Operators must tell the eight stations of a wheel magazine apart, so each arm's flat foot gets a place for a number, 320 a year in all. The free surface is a band between screw heads, from 166 to 192 mm radius about the magazine's axis and about 15° to either side of the arm. The foot is painted dark, is splashed with grinding oil and is wiped with a cloth, and nothing may stand up enough to catch the cloth.

The label only has to be seen and to stay flat, so it is white ABS film, 0.5 mm thick, cut to shape and glued on. White on a dark foot reads from the door. A film this thin gives a cloth little to catch along its edges, but at a sharp corner a cloth could still hook in and start to peel it, so the four corners are rounded to a 2 mm radius.

I bend the shape round the magazine's axis instead of using a rectangle. At 180 mm mean radius, 11 mm wide and 16° long, it follows the ring of feet and gives about 50 mm of length, room for a number and a short wheel name. It stays more than 6 mm clear of the screw heads on both sides, so a key never scrapes it.

All labels are blank and identical. The number is added when the magazine is set up, so there is one item in stock and not eight.

The model, in build123d:

```python
"""Station label."""

import math
from functools import cache
from build123d import *

def polar(radius, angle):
    return radius * math.cos(math.radians(angle)), radius * math.sin(math.radians(angle))


LABEL_R, LABEL_W, LABEL_ARC, LABEL_T = 180, 11, 16, 0.5
LABEL_CORNER_R = 2  # a wiping cloth would hook in at a sharp corner


@cache
def make_station_label():
    with BuildPart() as label:
        with BuildSketch():
            Circle(LABEL_R + LABEL_W / 2)
            Circle(LABEL_R - LABEL_W / 2, mode=Mode.SUBTRACT)
            Polygon((0, 0), polar(2 * LABEL_R, -LABEL_ARC / 2), polar(2 * LABEL_R, LABEL_ARC / 2), align=None, mode=Mode.INTERSECT)
        extrude(amount=LABEL_T)
        fillet(label.edges().filter_by(Axis.Z), LABEL_CORNER_R)
    return label.part


result = make_station_label()
```
